The upper deck of a racing quadcopter ties four posts together and carries the video transmitter. Datum is the frame's middle, x forward.

The posts take M3 screws from above at (±24, ±11). The front two screws also hold a soft fin on which the craft lands when inverted. The transmitter hangs below on four M2 screws in a 20 x 20 mm square centred at x = 2, and its aerial lead has to be tied down towards the rear.

A camera hood 15 mm wide rises past the front edge. On the centre line its rear face is at x = 25 at the height of the deck's underside, and it leans forward from there. Propellers sweep circles of 63.5 mm radius about (±66.5, ±66.5), close to deck height, and need 2 mm of clearance. Weight up here should be low. 400 a year.

Light weight and a flat shape point to sheet: 2 mm twill carbon-epoxy laminate, drilled and routed in one set-up. The thickness and the narrow lands are sized for it. Phenolic laminate, the only kind in stock, has only about a fifth of its bending strength (some 120 against 600 MPa) and an eighth of its stiffness (7 against 55 GPa), so a crash or a hard landing on the fin would be likely to crack the deck. The carbon sheet therefore has to be bought in. The deck weighs about 3.1 g in it, some 0.3 g more than in phenolic. Carbon blunts cutters and its dust is harmful and conducts, so it is cut with diamond-coated tools under extraction. The sheet conducts too: the transmitter's board must hang clear of it, and the aerial itself must stand clear of the deck.

The front corners sit closest to the propellers. I round them at 3.6 mm, nearly about the post screws, which leaves 2 mm of sheet round each 3.1 mm hole and 2.6 mm to the propeller circle. The front edge is notched back to about x = 22 on the centre line, 3 mm behind the camera hood.

Transmitter holes are 2.1 mm. Four large windows take out weight and curl round these holes, so that each keeps its own land of sheet. Two slots of 4.2 x 2.2 mm at x = -12 take a cable tie for the aerial lead. The tail is forked, and a keyhole and a long slot open the middle. The plate measures about 55 x 30 mm.

The part in CadQuery (millimetres):

```python
"""Top plate."""

import math

import cadquery as cq

POST_X, POST_Y = 24, 11
PLATE_T = 2  # twill carbon-epoxy laminate; the narrow lands need its strength
M3_CLEAR = 3.1
M2_CLEAR = 2.1
INSIDE_R = 1.1  # tightest inside corner of the routed pieces
TOP_OUTLINE = [(19.2, 0, 7), (27.9, 9.3, 2.5), (27.6, 15.2, 3.6), (18.5, 13.8, 10), (11, 15.1, 12), (2.5, 14, 20), (-6, 15.2, 12),
               (-14, 13.7, 20), (-20, 13.8, 10), (-27.2, 14.6, 3.1), (-27.2, 9, 3), (-19, 5, 10), (-14.9, 0, 4)]
TOP_WINDOWS = [
    [(-14, 5.8, 2), (-6.5, 5.4, 8), (-2.5, 4.2, 6), (2.9, 4.2, 1.3), (-2, 11, 2.5), (-5.5, 11, 1.3), (-5.8, 7.7, 2), (-9.8, 7.7, 2), (-10.7, 10.5, 1.3), (-14, 10.2, 2)],
    [(5, 5.7, 1.8), (18.8, 5.7, 1.8), (18.4, 10, 2), (14.4, 11.2, 1.3), (13.8, 7.9, 1.9), (10.1, 7.9, 1.9), (8.6, 11, 2), (4.1, 11, 1.8)],
]
KEYHOLE = [(0, 1.2, INSIDE_R), (-4, 1.2, 3), (-7.6, 3.2, 2), (-10.7, 0, 2)]
LONG_SLOT_X, LONG_SLOT_L, LONG_SLOT_W = 11, 14, 3.2  # its front end lies under the fin
TIE_SLOT_X, TIE_SLOT_Y, TIE_SLOT_L, TIE_SLOT_W = -12, 3.2, 4.2, 2 * INSIDE_R
VTX_X, VTX_PITCH = 2, 20  # video transmitter standard 20 x 20, M2
POSTS = [(x, y) for x in (POST_X, -POST_X) for y in (POST_Y, -POST_Y)]
VTX_HOLES = [(VTX_X + x * VTX_PITCH / 2, y * VTX_PITCH / 2) for x in (1, -1) for y in (1, -1)]


def rounded(corners):
    """The closed outline through a ring of corners (x, y, radius)."""
    arcs = []
    for i, (x, y, r) in enumerate(corners):
        corner = cq.Vector(x, y)
        before = (cq.Vector(*corners[i - 1][:2]) - corner).normalized()
        after = (cq.Vector(*corners[(i + 1) % len(corners)][:2]) - corner).normalized()
        half_angle = before.getAngle(after) / 2
        setback = r / math.tan(half_angle)
        points = (
            corner + before * setback,
            corner + (before + after).normalized() * (r / math.sin(half_angle) - r),
            corner + after * setback,
        )
        arcs.append([(p.x, p.y) for p in points])

    outline = cq.Workplane("XY").moveTo(*arcs[-1][2])
    for start, middle, end in arcs:
        outline = outline.lineTo(*start).threePointArc(middle, end)
    return outline.close()


def both_sides(half):
    """Corners mirrored about the x axis."""
    return half + [(x, -y, r) for x, y, r in half[::-1] if y]


plate = rounded(both_sides(TOP_OUTLINE)).extrude(PLATE_T)
for window in TOP_WINDOWS:
    for side in (1, -1):
        plate = plate.cut(rounded([(x, side * y, r) for x, y, r in window]).extrude(PLATE_T))
plate = plate.cut(rounded(both_sides(KEYHOLE)).extrude(PLATE_T))

result = (
    plate.faces(">Z")
    .workplane(origin=(0, 0, 0))
    .pushPoints([(LONG_SLOT_X, 0)])
    .slot2D(LONG_SLOT_L, LONG_SLOT_W)
    .cutThruAll()
    .pushPoints([(TIE_SLOT_X, TIE_SLOT_Y), (TIE_SLOT_X, -TIE_SLOT_Y)])
    .slot2D(TIE_SLOT_L, TIE_SLOT_W)
    .cutThruAll()
    .pushPoints(VTX_HOLES)
    .hole(M2_CLEAR)
    .pushPoints(POSTS)
    .hole(M3_CLEAR)
)
```
